In a rack-lifting robot this lever takes the thrust of a connecting rod and passes it to a hexagonal shaft, 26 mm across flats, to a lifting link and to a tie rod, while it swings 25 degrees each way. The three pins sit 70 mm from the shaft's axis, the link's at 0 degrees, the connecting rod's at 62 and the tie rod's at 102, and each has a 14 mm seat; on the link and tie pins a clip closes 19.2 mm from the shoulder, while the rod's pin keeps its full diameter to 17.5 mm from its shoulder, but for a locking groove 7.5 mm wide, centred 9.5 mm from the shoulder. Forces reach 7.7 kN at the connecting rod and 3.5 kN at each of the others, the lowered link lies 1 mm off the lever's outer face across the rod's pin, and 800 levers are made a year.

Apart from the set screw's hole, every feature runs straight through the plate, so the lever is laser-cut from S355 plate. The pins have only 0.02 mm of play in their seats and the shaft 0.06 mm in its hexagon, closer than a laser cuts plate this thick, so the seats are cut undersize and reamed, and the hexagon is broached. The clips need a known thickness, which rolled plate doesn't give. I start from 20 mm and face both sides to 19 mm, which leaves each clip 0.2 mm of play.

A radius of 18 mm round each 14 mm hole leaves 11 mm of wall. At the connecting rod the set screw's 6 mm hole leaves 13 mm of one wall's 19 mm, and under half the force that wall carries 3,850/(11 × 13) = 27 MPa. Between the seat's 0.3 mm lead-in and the end of the pin's full diameter, the groove leaves 17.5 - 0.3 - 7.5 = 9.7 mm of the seat bearing, so the pin presses it with 7,700/(14 × 9.7) = 57 MPa on average, or about 235 MPa at the mouth, because the rod pushes on its free end, 7 mm off the lever. The hub has a radius of 28 mm, so 13 mm remains outside the hexagon's corners. The two neighbouring eyes at 62 and 102 degrees are joined by solid plate, and the open corner toward the link eye has a 12 mm radius.

A clip on the rod's pin would hit the lowered link. That pin is held by an M6 set screw instead, tapped in from the rim of its eye at mid-thickness.

The part in CadQuery (millimetres):

```python
"""Drive lever."""

import math
import cadquery as cq

HEX = 26
LEVER_T = 19
LEVER_L = 70
LEVER_HUB = 28
LEVER_EYE = 18
TIE_ANGLE = 102
ROD_ANGLE = 62
PIN_SEAT = 14


def sin(a):
    return math.sin(math.radians(a))


def cos(a):
    return math.cos(math.radians(a))


def polar(r, a, c=(0, 0)):
    return (c[0] + r * cos(a), c[1] + r * sin(a))


def mouths(points, d, thick, size=0.5):
    """Lead-ins at both ends of holes through a plate that lies on z = 0."""
    lower = cq.Solid.makeCone(d / 2 + size, d / 2, size)
    upper = cq.Solid.makeCone(d / 2, d / 2 + size, size, cq.Vector(0, 0, thick - size))
    sites = cq.Workplane("XY").pushPoints(points)
    return sites.eachpoint(lambda loc: lower.moved(loc)).add(sites.eachpoint(lambda loc: upper.moved(loc)))


PIN_MOUTH = 0.3

eyes = [polar(LEVER_L, a) for a in (0, ROD_ANGLE, TIE_ANGLE)]
spread = math.degrees(math.acos((LEVER_HUB - LEVER_EYE) / LEVER_L))
across = (ROD_ANGLE + TIE_ANGLE) / 2
# The inner corner between the first two arms
corner = polar(LEVER_HUB / cos(spread - ROD_ANGLE / 2), ROD_ANGLE / 2)

plate = (
    cq.Workplane("XY")
    .moveTo(*polar(LEVER_HUB, -spread))
    .lineTo(*polar(LEVER_EYE, -spread, eyes[0]))
    .threePointArc(polar(LEVER_EYE, 0, eyes[0]), polar(LEVER_EYE, spread, eyes[0]))
    .lineTo(*corner)
    .lineTo(*polar(LEVER_EYE, ROD_ANGLE - spread, eyes[1]))
    .threePointArc(polar(LEVER_EYE, ROD_ANGLE / 2, eyes[1]), polar(LEVER_EYE, across, eyes[1]))
    .lineTo(*polar(LEVER_EYE, across, eyes[2]))
    .threePointArc(polar(LEVER_EYE, TIE_ANGLE, eyes[2]), polar(LEVER_EYE, TIE_ANGLE + spread, eyes[2]))
    .lineTo(*polar(LEVER_HUB, TIE_ANGLE + spread))
    .threePointArc(polar(LEVER_HUB, TIE_ANGLE / 2 + 180), polar(LEVER_HUB, -spread))
    .close()
    .extrude(LEVER_T)
    .edges("|Z")
    .edges(cq.selectors.NearestToPointSelector((*corner, LEVER_T / 2)))
    .fillet(12)
)

plate = plate.cut(cq.Workplane("XY").polygon(6, HEX / cos(30)).extrude(LEVER_T))
plate = plate.cut(cq.Workplane("XY").pushPoints(eyes).circle(PIN_SEAT / 2).extrude(LEVER_T))
plate = plate.cut(mouths(eyes, PIN_SEAT, LEVER_T, PIN_MOUTH))
plate = plate.cut(mouths([(0, 0)], HEX, LEVER_T))

# M6 lock thread from the rim of the rod eye into its pin seat
LEVER_LOCK = cq.Plane(
    origin=(*polar(LEVER_L + LEVER_EYE, ROD_ANGLE), LEVER_T / 2),
    normal=(*polar(1, ROD_ANGLE), 0),
)
plate = plate.cut(cq.Workplane(LEVER_LOCK).circle(6 / 2).extrude(-LEVER_EYE))

result = plate
```
